- Turns a welding robot's arm about the waist, ±165°. Datum: waist axis at the underside; x rearward, y toward the arm, z up.
- Waist reducer, from below: seat z 20, pilot 160, flange 189, twelve M8 on 174. Its motor (130 square, pilot 110, four M8 on 145) stands above, face at z 95.
- Shoulder axis: x −175, z 188, along y. A like reducer seats at y 95, its motor's face at y 20.
- Each reducer runs in grease, kept from the motor by a lip seal 58 x 8.
- Cables rise at x 92 to 122, y ±33.
- Waist stop: the base's buffer, 36 wide, at radius 158 behind the axis, top at z −23.
- Shoulder stop: two buffers, 25 x 15 on M8 studs, facing the arm's lug at radius 117. The arm turns 90° back and 155° forward from upright and meets them 3° later; upright, its lug spans −2° to 33° from z toward x.
- Zero setting: a 6 mm gauge pin lines the turret up with the base, 30° from x toward −y at z −11, and with the upright arm, at x −166, z 295.
- Peak 1900 N m about each axis. IP54: the base's rubber seal, 258 across, runs at z 2. 400 a year, no metal dies.

Two reducers at right angles, each with a motor 75 mm behind its seat, need stiff walls and closed grease rooms in one piece. A weldment would be many plates with seams to keep tight. I cast it in ductile iron, lying on its side, with cores for the rooms. The lugs for the gauge pins, one under the rim and one on top of the shoulder, stand off the parting plane and would lock in the sand, so each needs a core too.

Twelve M8 screws on 174 mm share the 1900 N m peak: 1900 / (12 × 0.087) = 1.8 kN each, which friction under well-tightened screws holds.

Between each motor and its grease room stands a 22 mm wall with the lip seal's seat. The waist motor sits in a tray between cheeks 10 mm thick, the shoulder motor in a round cup. Raised pads keep the machining to the motor faces. An 8 mm hole through the cheek away from the arm, at x 0, z 94, drains the tray. Without it, the tray's walls hold splashed water up to z 112, 17 mm above the waist motor's joint, and that falls short of IP54. The hole's lower edge lies 1 mm under the tray's floor, which stays as cast at z 91, so no water is left standing above the floor, 4 mm below the joint. The hole is sunk with an end mill, since the outside slopes there and a drill would slip.

The waist's stop dog is cast on: 36 mm wide, opposite the buffer at zero, and 39 mm deep, so it overlaps the buffer by 16 mm. They meet at 180° − asin(36/158) = 166.8°. A rib on the arm's side carries the shoulder's buffers. A machined ring under the rim gives a rubber seal its running face.

CAD program (FreeCAD, mm):

```python
"""Turret."""

import math
import FreeCAD as App
import Part
from FreeCAD import Vector

J2_OUT, J2_UP = 175, 420  # shoulder from the waist axis and from the foot
J2_BACK = 90
J2_FORWARD = 155
OVERRUN = 3  # the arm meets the shoulder's buffers so many degrees past its range
DRAFT, LUG_DRAFT = 1.2, 2
LEAD_IN = 0.5
PITCH = {5: 0.8, 8: 1.25}
PLUG_M = 10
ZERO_PIN = 6

X = Vector(1, 0, 0)
Y = Vector(0, 1, 0)
Z = Vector(0, 0, 1)
NY = Vector(0, -1, 0)
NZ = Vector(0, 0, -1)
CENTRE = [(0, 0)]


def ring(circle, count, first=0.0):
    angles = [math.radians(first + 360 * k / count) for k in range(count)]
    return [(circle / 2 * math.cos(a), circle / 2 * math.sin(a)) for a in angles]


def both(v):
    return -v, v


def pos(x=0.0, y=0.0, z=0.0):
    return App.Placement(Vector(x, y, z), App.Rotation())


def turned(axis, angle):
    return App.Placement(Vector(), App.Rotation(axis, angle))


def placed(shape, on):
    return shape.transformed(on.toMatrix())


def facing(origin, normal, x_dir=None):
    """The placement of a face whose z points along the normal."""
    if x_dir is None:
        x_dir = Y if abs(normal.x) > 0.9 else X
    return App.Placement(Vector(*origin), App.Rotation(x_dir, normal.cross(x_dir), normal, "ZXY"))


def back(face, depth=0.0):
    """The face that looks the other way, so deep under this one."""
    return face * pos(0, 0, -depth) * turned(X, 180)


def lug_end(angle, r, root, out, way):
    """The end of a stop lug that stands out along y from root, with its draft. The angle runs from +z toward +x; way is 1 if the end looks on that way round."""
    return turned(Y, angle) * pos(0, root, r) * turned(Z, way * math.copysign(LUG_DRAFT, out)) * facing((0, out, 0), X * way)


def meeting(end, turn, high):
    """The face that a lug's end meets, across a buffer, when the lug has turned so far about y."""
    return back(turned(Y, turn) * end, -high)


XY = App.Placement()
XZ = turned(X, 90)
YZ = facing((0, 0, 0), X)

MOTOR_PILOT, MOTOR_PILOT_H, MOTOR_CIRCLE = 110, 5, 145
RV_STAND = 75  # motor face to the case's seat
RV_PILOT, RV_PILOT_L, RV_FLANGE, RV_CIRCLE = 160, 23, 189, 174
RV_HUB = 40  # input gear
RV_SEAL = 58
CASE_SCREWS = 12
SEAL_W = 8
J2_BUFFER_HIGH, J2_BUFFER_STUD, J2_BUFFER_STUD_L = 15, 8, 12
CASE_SPOTS = ring(RV_CIRCLE, CASE_SCREWS, 15)
MOTOR_SPOTS = ring(MOTOR_CIRCLE, 4, 45)

GEAR_WALL = 22  # between a motor and its grease room
BASE_H = 230
TURRET_Z = BASE_H + 2
J1_SINK = 20  # the J1 case's seat above the turret's underside
V_RING_SEAT, V_RING_STEP, V_RING_FITTED, V_RING_OUT = 245, 4, 8, 6.5
TURRET_EARTH = (19, -28)
AT_J1_ZERO, J1_ZERO_Z = turned(Z, -30), 221
SHOULDER = (-J2_OUT, J2_UP - TURRET_Z)
RIM_R, RIM_T, TURRET_R, TURRET_H = 158, 7, 112, 100
HUB_R, CUP_R, CUP_Y, CHEEK_Y, CHEEK_WALL = 100, 89, -50, 90, 10
J2_SEAT_Y, MOTOR_PAD = 95, 4
J1_SEAT = facing((0, 0, J1_SINK), NZ)
J2_SEAT = facing((SHOULDER[0], J2_SEAT_Y, SHOULDER[1]), Y, NZ)
J1_MOTOR_FACE, J2_MOTOR_FACE = back(J1_SEAT, RV_STAND), back(J2_SEAT, RV_STAND)
GREASE_ROOM_D = 150
TRAY_DRAIN_D, TRAY_DRAIN_DIP = 8, 1  # lets splashed water out of the waist motor's tray; its lower edge lies so far under the floor, which stays as cast
DOG_X, DOG_L, DOG_W, DOG_H = -159, 26, 36, 39  # the waist's stop dog, cast under the rim
DOG_ROOT_X, DOG_ROOT_W, DOG_ROOT_T, DOG_LUG_W, DOG_LUG_H = (-169, -132), 90, 12, 50, 22
J1_LUG_R, J1_LUG_W, J1_LUG_H = (142, 157), 18, 17  # the waist's zero lug, under the rim
RIB_X, RIB_TOP = (-42, 58), RIM_T + 11
TURRET_CLIP = pos(0, 0, RIB_TOP) * turned(X, -DRAFT) * pos(RIB_X[1], 118) * turned(Z, 160)  # x along the conduit
DUCT_X = 114
DUCT_L = 38
DUCT_W = 76
DUCT_PAD = 14
DUCT_SPOTS = [(x, -DUCT_W / 2 - 11) for x in (7, 20)]
HARNESS_SLOT = (92, 122, 33, 52)  # from x, to x, half width, height
SHOULDER_LUG, J2_STOP_R, J2_STOP_Y = ((96, 130), (-2, 33), (150, 100)), 117, 115
J2_TURNS = (J2_BACK + OVERRUN, 360 - J2_FORWARD - OVERRUN)
SHOULDER_RIB = ((105, 132), (SHOULDER_LUG[1][1] + J2_TURNS[0], SHOULDER_LUG[1][0] + J2_TURNS[1]), (CHEEK_Y - CHEEK_WALL, 131))
J2_STOPS = [meeting(lug_end(angle, J2_STOP_R, SHOULDER_LUG[2][0], J2_STOP_Y - SHOULDER_LUG[2][0], way), turn, J2_BUFFER_HIGH)
            for angle, way, turn in zip(SHOULDER_LUG[1][::-1], (1, -1), J2_TURNS)]
AT_SHOULDER = pos(SHOULDER[0], 0, SHOULDER[1])
ZERO_PAD_Y, J2_ZERO = (52, CHEEK_Y - 2), (9, 107)

# pilot of the motor, seat of the lip seal and the way for the input gear
MOTOR_DEEP = MOTOR_PILOT_H + 1
MOTOR_SEAT = [(MOTOR_PILOT, MOTOR_DEEP, LEAD_IN), (RV_SEAL, MOTOR_DEEP + SEAL_W + 1, LEAD_IN), (RV_HUB + 6, GEAR_WALL + 3)]

# stepped round seats: face, [(diameter, depth[, lead-in])] from the mouth inward
TURRET_BORES = {
    "seal": (facing((0, 0, 0), NZ), [(V_RING_SEAT + 2 * V_RING_OUT + 5, BASE_H - V_RING_STEP + V_RING_FITTED - TURRET_Z)]),
    "J1": (facing((0, 0, 0), NZ), [(RV_FLANGE + 2, J1_SINK), (RV_PILOT, J1_SINK + RV_PILOT_L + 2, LEAD_IN)]),
    "J2": (J2_SEAT, [(RV_PILOT, RV_PILOT_L + 2, LEAD_IN)]),
    "J1 motor": (J1_MOTOR_FACE, MOTOR_SEAT),
    "J2 motor": (J2_MOTOR_FACE, MOTOR_SEAT),
}
# like holes in a face whose z points out of the work: face, spots, diameter, depth, blind and tapped
TURRET_HOLES = {
    "J1 case": (J1_SEAT, CASE_SPOTS, 8, 19, True),
    "J2 case": (J2_SEAT, CASE_SPOTS, 8, 19, True),
    "J1 motor": (J1_MOTOR_FACE, MOTOR_SPOTS, 8, 15, True),
    "J2 motor": (J2_MOTOR_FACE, MOTOR_SPOTS, 8, 15, True),
    "J1 zero": (AT_J1_ZERO * facing((J1_LUG_R[1], 0, J1_ZERO_Z - TURRET_Z), X), CENTRE, ZERO_PIN, J1_LUG_R[1] - J1_LUG_R[0], False),
    "J2 zero": (facing((SHOULDER[0] + J2_ZERO[0], ZERO_PAD_Y[1], SHOULDER[1] + J2_ZERO[1]), Y), CENTRE, ZERO_PIN, ZERO_PAD_Y[1] - ZERO_PAD_Y[0], False),
    "clip": (TURRET_CLIP, CENTRE, 5, 8, True),
    "tray drain": (facing((0, -TURRET_R, J1_MOTOR_FACE.Base.z - MOTOR_PAD - TRAY_DRAIN_DIP + TRAY_DRAIN_D / 2), NY), CENTRE, TRAY_DRAIN_D, TURRET_R - CHEEK_Y + CHEEK_WALL + 2, False),
    "duct": (facing((DUCT_X, 0, DUCT_PAD), Z), DUCT_SPOTS, 5, 7, True),
    "earth": (facing((DUCT_X, 0, DUCT_PAD), Z), [TURRET_EARTH], 5, 10, True),
    "J1 grease": (facing((0, TURRET_R, 60), Y), CENTRE, PLUG_M, TURRET_R - GREASE_ROOM_D / 2 + 2, False),
    "J2 grease": (pos(SHOULDER[0], 56, SHOULDER[1]) * turned(Y, 25) * pos(0, 0, HUB_R - 1), CENTRE, PLUG_M, HUB_R - GREASE_ROOM_D / 2 + 2, False),
    "rear buffer": (AT_SHOULDER * J2_STOPS[0], CENTRE, J2_BUFFER_STUD, J2_BUFFER_STUD_L + 3, True),
    "front buffer": (AT_SHOULDER * J2_STOPS[1], CENTRE, J2_BUFFER_STUD, J2_BUFFER_STUD_L + 3, True),
}


def corners(points, closed=True):
    """Edges through points (x, y[, corner radius])."""
    spots, count, stops = [Vector(p[0], p[1], 0) for p in points], len(points), []
    for k, point in enumerate(points):
        here = spots[k]
        if len(point) < 3 or not point[2]:
            stops.append((here, None, here))
            continue
        a, b = (spots[k - 1] - here).normalize(), (spots[(k + 1) % count] - here).normalize()
        half = math.acos(a.dot(b)) / 2
        reach = point[2] / math.tan(half)
        middle = here + (a + b).normalize() * (point[2] / math.sin(half) - point[2])
        stops.append((here + a * reach, middle, here + b * reach))
    edges = []
    for k, (start, middle, end) in enumerate(stops):
        if middle is not None:
            edges.append(Part.Arc(start, middle, end).toShape())
        following = stops[(k + 1) % count][0]
        if (closed or k < count - 1) and (following - end).Length > 1e-5:
            edges.append(Part.LineSegment(end, following).toShape())
    return edges


def figure(points):
    """A face in XY through points (x, y[, corner radius])."""
    turn = sum(a[0] * b[1] - b[0] * a[1] for a, b in zip(points, [*points[1:], points[0]]))
    return Part.Face(Part.Wire(corners(points if turn > 0 else points[::-1])))


def oblong(x0, x1, y0, y1, r=0.0):
    return [(x0, y0, r), (x1, y0, r), (x1, y1, r), (x0, y1, r)]


def inset(points, by):
    """The points of an anticlockwise outline whose sides have moved in."""
    moved = []
    for k, (x, y, *r) in enumerate(points):
        before, after = points[k - 1], points[(k + 1) % len(points)]
        a = Vector(x - before[0], y - before[1], 0).normalize()
        b = Vector(after[0] - x, after[1] - y, 0).normalize()
        step = (Z.cross(a) + Z.cross(b)) * (by / (1 + a.dot(b)))
        way = 1 if a.cross(b).z > 0 else -1
        moved.append((x + step.x, y + step.y, r[0] - way * by if r and r[0] else 0))
    return moved


def plain_outline(points, by):
    return Part.Wire(corners(inset(points, by)))


def round_the(centre, r, before, after):
    """Start, middle and end of the arc that carries an outline anticlockwise round a circle, from one point to the next."""
    way = lambda p, side: math.atan2(p[1] - centre[1], p[0] - centre[0]) + side * math.acos(r / math.dist(p[:2], centre))
    start = way(before, 1)
    sweep = (way(after, -1) - start) % (2 * math.pi)
    return [(centre[0] + r * math.cos(start + k * sweep), centre[1] + r * math.sin(start + k * sweep)) for k in (0, 0.5, 1)]


def shoulder_outline(points, by):
    """An outline that goes round the shoulder between its last point and its first."""
    start, middle, end = round_the(SHOULDER, HUB_R, points[-1], points[0])
    points = inset([*points, start, end], by)[:-2]
    start, middle, end = round_the(SHOULDER, HUB_R - by, points[-1], points[0])
    arc = Part.Arc(Vector(*start, 0), Vector(*middle, 0), Vector(*end, 0)).toShape()
    return Part.Wire([*corners([end, *points, start], False), arc])


def spun(outline, on=XY):
    """The solid that an outline (radius, z[, corner radius]) sweeps about a face's normal."""
    return placed(placed(figure(outline), XZ).revolve(Vector(), Z, 360), on)


def rod(d, start, end, on=XY):
    return placed(Part.makeCylinder(d / 2, end - start, Vector(0, 0, start)), on)


def slab(points, start, end, on=XY):
    return placed(figure(points).extrude(Vector(0, 0, end - start)), on * pos(0, 0, start))


def drawn(points, on, above, below=0.0, draft=DRAFT, outline=plain_outline):
    """An outline on a parting plane, drawn out to each side with draft."""
    halves = []
    for reach in (above, -below):
        if reach:
            end = outline(points, abs(reach) * math.tan(math.radians(draft)))
            end.translate(Vector(0, 0, reach))
            halves.append(Part.makeLoft([outline(points, 0), end], True, True))
    return placed(halves[0].fuse(halves[1]) if len(halves) > 1 else halves[0], on)


def stop_lug(radii, angles, ys, ends):
    """A cast lug round an axis along y, cut back to the end faces given."""
    (inner, outer), (root, top) = radii, ys
    lean = abs(top - root) * math.tan(math.radians(LUG_DRAFT))
    profile = figure([(root, inner), (top, inner + lean), (top, outer - lean), (root, outer)])
    lug = placed(profile, turned(Y, angles[0]) * YZ).revolve(Vector(), Y, angles[1] - angles[0])
    return lug.cut([slab(oblong(*both(60), *both(40)), 0, 30, end) for end in ends])


def hole_outline(d, depth, blind):
    """Half the section of one hole, from its mouth at z = 0 down."""
    r = d / 2
    points = [(0, 0), (r, 0), (r, -depth)]
    if not blind:
        return points + [(0, -depth)]
    r, deep = round(d - PITCH[d] + 0.001, 1) / 2, depth + 2 * PITCH[d]
    return points + [(r, -depth), (r, -deep), (0, -deep - 0.6 * r)]


def drill(face, spots, d, depth, blind):
    """The solids that a pattern of holes takes away."""
    one = spun(hole_outline(d, depth, blind))
    return [placed(one, face * pos(x, y)) for x, y in spots]


def bore(face, steps):
    """The solid that a stepped seat takes away."""
    points, top = [(0, 0)], 0
    for d, deep, *lead in steps:
        points += [(d / 2 + lead[0], -top), (d / 2, -top - lead[0])] if lead else [(d / 2, -top)]
        points.append((d / 2, -deep))
        top = deep
    return spun([*points, (0, -top)], face)


def motor_pad(face):
    """The raised seat of a large motor: a disc and four screw bosses."""
    return [rod(MOTOR_PILOT + 14, -MOTOR_PAD - 2, 0, face), *(rod(20, -MOTOR_PAD - 2, 0, face * pos(x, y)) for x, y in MOTOR_SPOTS)]


def turret_skin():
    side = [(-126, 4), (TURRET_R + 4, 4), (TURRET_R + 4, TURRET_H + 6), (6, 144, 260)]
    plan = [(-300, CUP_Y), (-98, CUP_Y, 24), (-66, -CHEEK_Y, 24), (48, -CHEEK_Y, 40), (TURRET_R - 4, -42, 70), (TURRET_R - 4, 42, 70), (48, CHEEK_Y, 40), (-300, CHEEK_Y)]
    skin = drawn(side, XZ, CHEEK_Y + 5, CHEEK_Y + 5, outline=shoulder_outline)
    skin = skin.common(slab(plan, 0, 320)).removeSplitter().Solids[0]
    # round the edge of the shoulder on the cup's side
    spot = Part.Vertex(SHOULDER[0] - HUB_R, CUP_Y, SHOULDER[1])
    skin = skin.makeFillet(4, [min(skin.Edges, key=lambda e: e.distToShape(spot)[0])])

    # the rim and the drum, with their seam inside the stop dog's lug
    drum = [(0, 0), (RIM_R, 0), (RIM_R, RIM_T, 3), (TURRET_R, RIM_T + 4, 8), (TURRET_R, TURRET_H - 18, 20), (TURRET_R - 24, TURRET_H), (0, TURRET_H + 2)]
    pieces = [spun(drum, turned(Z, 185)), rod(2 * HUB_R - 6, -12, 0, J2_SEAT)]
    # the waist's stop dog, with its root under the rim and its lug over it, and the zero lug
    pieces.append(drawn(oblong(DOG_X - DOG_L / 2 - 2, -118, 0, DOG_LUG_H, 3), XZ, DOG_LUG_W / 2, DOG_LUG_W / 2, LUG_DRAFT))
    pieces.append(slab(oblong(*DOG_ROOT_X, *both(DOG_ROOT_W / 2), 6), -DOG_ROOT_T, 2))
    pieces.append(slab(oblong(DOG_X - DOG_L / 2, DOG_X + DOG_L / 2, *both(DOG_W / 2), 3), -DOG_H, 4))
    pieces.append(slab(oblong(*J1_LUG_R, *both(J1_LUG_W / 2), 3), -J1_LUG_H, 2, AT_J1_ZERO))
    # pad for the cable duct, ribs on the rim
    pieces.append(slab(oblong(DUCT_X - 14, DUCT_X + DUCT_L - 12, *both(DUCT_W / 2 + 20), 6), 2, DUCT_PAD))
    for x in RIB_X:
        reach = math.sqrt((RIM_R - 8) ** 2 - (abs(x) + 20) ** 2)
        pieces.append(drawn([(x - 26, 2), (x + 26, 2), (x + 11, RIB_TOP, 6), (x - 11, RIB_TOP, 6)], XZ, reach, reach))
    # the shoulder's zero pad and the rib of its buffers
    zero_pad = oblong(SHOULDER[0] - 14, SHOULDER[0] + 20, SHOULDER[1] + HUB_R - 8, SHOULDER[1] + HUB_R + 14, 3)
    pieces.append(drawn(zero_pad, XZ * pos(0, 0, -ZERO_PAD_Y[0]), 0, ZERO_PAD_Y[1] - ZERO_PAD_Y[0], LUG_DRAFT))
    pieces.append(placed(stop_lug(*SHOULDER_RIB, J2_STOPS), AT_SHOULDER))
    for piece in pieces:
        skin = skin.fuse(piece).removeSplitter()
    return skin


def turret_rooms():
    """The tray of the J1 motor, the cup of the J2 motor, the pocket under the shoulder and the two grease rooms."""
    inner, deck = CHEEK_Y - CHEEK_WALL, J1_MOTOR_FACE.Base.z - MOTOR_PAD
    tray = [(-71, -inner, 34), (46, -inner, 30), (TURRET_R - 14, -38, 60), (TURRET_R - 14, 38, 60), (46, inner, 30), (-71, inner, 20)]
    tray = slab(tray, deck, 275).cut(motor_pad(J1_MOTOR_FACE)).removeSplitter()
    mouth = J2_MOTOR_FACE.Base.y - CUP_Y
    cup = spun([(0, -MOTOR_PAD), (CUP_R - 1, -MOTOR_PAD, 4), (CUP_R + 0.5, mouth + 45), (0, mouth + 45)], J2_MOTOR_FACE)
    cup = cup.cut(motor_pad(J2_MOTOR_FACE)).removeSplitter()
    pocket = slab([(-251, 100), (-250, 100), (-190, 84, 60), (-118, 96, 8), (-118, 26, 8), (-251, 26)], -CHEEK_Y + 14, -CUP_Y - 14, XZ)
    room = [(0, GEAR_WALL - RV_STAND), (GREASE_ROOM_D / 2 - 1, GEAR_WALL - RV_STAND, 8), (GREASE_ROOM_D / 2, -RV_PILOT_L), (0, -RV_PILOT_L)]
    return [tray, cup, pocket, spun(room, J1_SEAT), spun(room, J2_SEAT)]


turret = turret_skin().cut(turret_rooms()).removeSplitter()
for face, steps in TURRET_BORES.values():
    turret = turret.cut(bore(face, steps)).removeSplitter()
x0, x1, half, high = HARNESS_SLOT
turret = turret.cut(slab(oblong(x0, x1, *both(half), 8.5), 0, high)).removeSplitter()
turret = turret.cut([tool for holes in TURRET_HOLES.values() for tool in drill(*holes)]).removeSplitter()

result = turret
Part.show(result)
```
